The left satellite antenna must look straight up, but the drone's ASA nose slopes away under it. Design the stand. Datum: centre of the antenna's underside, which has to be level; x outward to the left, y rearward, z up, in mm. The antenna is 44 across, weighs 45 g and has an M12 stud 9 long with its lead coming out of the end. The skin below is the lowest of three flat facets:

- z = -28.1 - 0.22x + 0.47y
- z = -27.4 - 0.94x + 0.08y
- z = 64.2 - 4.8x + 0.25y

A 14 mm hole in the skin at x -8, y 0 takes the lead. No screws may go through the skin. The stand is in full sun, sprayed and hosed. We need 20,000 a year.

With no screws through the skin, the stand is bonded, so it is moulded in the nose's own material, ASA. That bonds well to itself, weathers alike and stands sunlight.

It is a hollow cone with a level top 50 mm across, a little wider than the antenna. The skirt widens from 52 to 62 mm on its way down. That gives about 5° of draft and a broad foot, with walls near 2.4 mm. The skirt's lower edge is trimmed to the three facets, so it sits on the ridge between them. On the outer side it runs past the shoulder, 2 to 4 mm off the skin, and stops 62 mm down.

A central boss, 9 mm deep including the top, is tapped M12 through its whole length for the stud. The lead drops out of it into the hollow and on to the hole in the skin.

CAD program (build123d, mm):

```python
"""Left antenna base, drawn in the drone's frame: the brief's datum lies at (183, -405, 776), and the axes point the same way."""

from collections import namedtuple
from build123d import *

NOSE_CORE = (0, -400, 660)
NOSE_TOP = ((0, -355, 776), (90, -355, 776), (0, -550, 772))
NOSE_BOTTOM = ((0, -355, 531), (160, -355, 531), (0, -520, 535))
NOSE_CHEEK = ((123, -545, 695), (192, -521, 691), (205, -443, 725))
NOSE_CHIN = ((0, -548, 575), (45, -548, 575), (0, -518, 535))
NOSE_WIDE = [NOSE_TOP, NOSE_BOTTOM, NOSE_CHEEK, NOSE_CHIN,
             ((160, -355, 774), (209, -355, 728), (205, -443, 725)), ((209, -355, 728), (205, -443, 725), (219, -355, 680)),
             ((205, -443, 725), (192, -521, 691), (214, -483, 665)), ((219, -355, 680), (214, -483, 665), (213, -355, 590)),
             ((123, -545, 695), (192, -521, 691), (185, -505, 592)), ((192, -521, 691), (214, -483, 665), (185, -505, 592)),
             ((185, -505, 592), (60, -546, 586), (130, -492, 536)), ((213, -355, 590), (165, -355, 531), (185, -505, 585)),
             ((0, -549, 700), (100, -549, 700), (0, -541, 590))]
ANTENNA_X = 183
ANTENNA_Y = -405
ANTENNA_Z = 776
CUT = Mode.SUBTRACT
DOWN = (0, 0, -1)
PITCH = {3: 0.5, 4: 0.7, 5: 0.8, 6: 1, 8: 1.25, 10: 1.5, 12: 1.75, 16: 2}  # ISO metric
Drilling = namedtuple("Drilling", "at along d depth kind", defaults=[""])  # kind: plain, "ream", "tap" (blind) or "tap through"


def outline(points, radius=0):
    """A polygon with round corners; a third number on a point is that corner's own radius."""
    if sum(a[0] * b[1] - a[1] * b[0] for a, b in zip(points, points[1:] + points[:1])) < 0:
        points = points[::-1]
    with BuildSketch() as flat:
        Polygon(*[p[:2] for p in points], align=None)
        for x, y, *own in points:
            if corner := own[0] if own else radius:
                fillet(flat.vertices().sort_by_distance((x, y, 0))[0], corner)
    return flat.sketch


def disc(diameter, at=((0, 0),)):
    with BuildSketch() as flat:
        with Locations(*at):
            Circle(diameter / 2)
    return flat.sketch


def pad(sketch, start, end, draft=0, on=Plane.XY, mode=Mode.ADD):
    """Extrudes a sketch between two heights over a plane; draft narrows it on the way."""
    with BuildPart() as prism:
        extrude(sketch, amount=abs(end - start), taper=draft)
    solid = prism.part if end > start else prism.part.mirror(Plane.XY)
    add(on.location * Pos(0, 0, start) * solid, mode=mode)


def pocket(sketch, start, end, draft=0, on=Plane.XY):
    pad(sketch, start, end, draft, on, CUT)


def spun(profile, on=Plane.XY, mode=Mode.ADD):
    """Revolves a profile of (radius, height) about the plane's normal."""
    with BuildPart() as body:
        revolve(Plane.XZ * outline(profile), Axis.Z)
    add(on.location * body.part, mode=mode)


def drill(holes):
    """Plain, reamed and tapped holes; a blind thread has its core hole below it."""
    for hole in holes:
        on = Plane(hole.at, z_dir=hole.along)
        pocket(disc(hole.d), -1, hole.depth, on=on)
        if hole.kind == "tap":
            pocket(disc(hole.d - PITCH[hole.d]), 0, hole.depth + 2 * PITCH[hole.d], on=on)


def facet_plane(facet, inside=NOSE_CORE):
    a, b, c = map(Vector, facet)
    normal = (b - a).cross(c - a)
    return Plane(a, z_dir=normal if normal.dot(a - Vector(inside)) > 0 else -normal)


def faceted(facets, inside, inset=0, both_sides=True, radius=0):
    """The convex body that a set of facets shuts in; radius rounds its edges."""
    body = Solid.make_box(1000, 1000, 1000, Plane(Vector(inside) - Vector(500, 500, 500)))
    for facet in facets:
        for side in (1, -1) if both_sides and abs(facet_plane(facet, inside).z_dir.X) > 1e-6 else (1,):
            body = body.split(facet_plane([(side * x, y, z) for x, y, z in facet], inside).offset(-inset), Keep.BOTTOM)
    return body.fillet(radius, body.edges()) if radius else body


def antenna_holes(side):
    return [Drilling((side * ANTENNA_X, ANTENNA_Y, ANTENNA_Z), DOWN, 12, 9, "tap through")]


def antenna_moulding(side):
    at = Plane((side * ANTENNA_X, ANTENNA_Y, ANTENNA_Z))
    with BuildPart() as base:
        spun([(5, 0), (25, 0, 1), (25.2, -7, 0.5), (26, -7), (31, -62), (28.6, -62), (23.8, -11), (22.8, -7), (22.6, -2.5, 1.2), (8.8, -2.5, 1.2), (8.6, -9), (4.9, -9)], at)
        add(faceted(NOSE_WIDE, NOSE_CORE), mode=CUT)
    return base.part


side = 1

with BuildPart() as base:
    add(antenna_moulding(side))
    drill(antenna_holes(side))

result = base.part
```
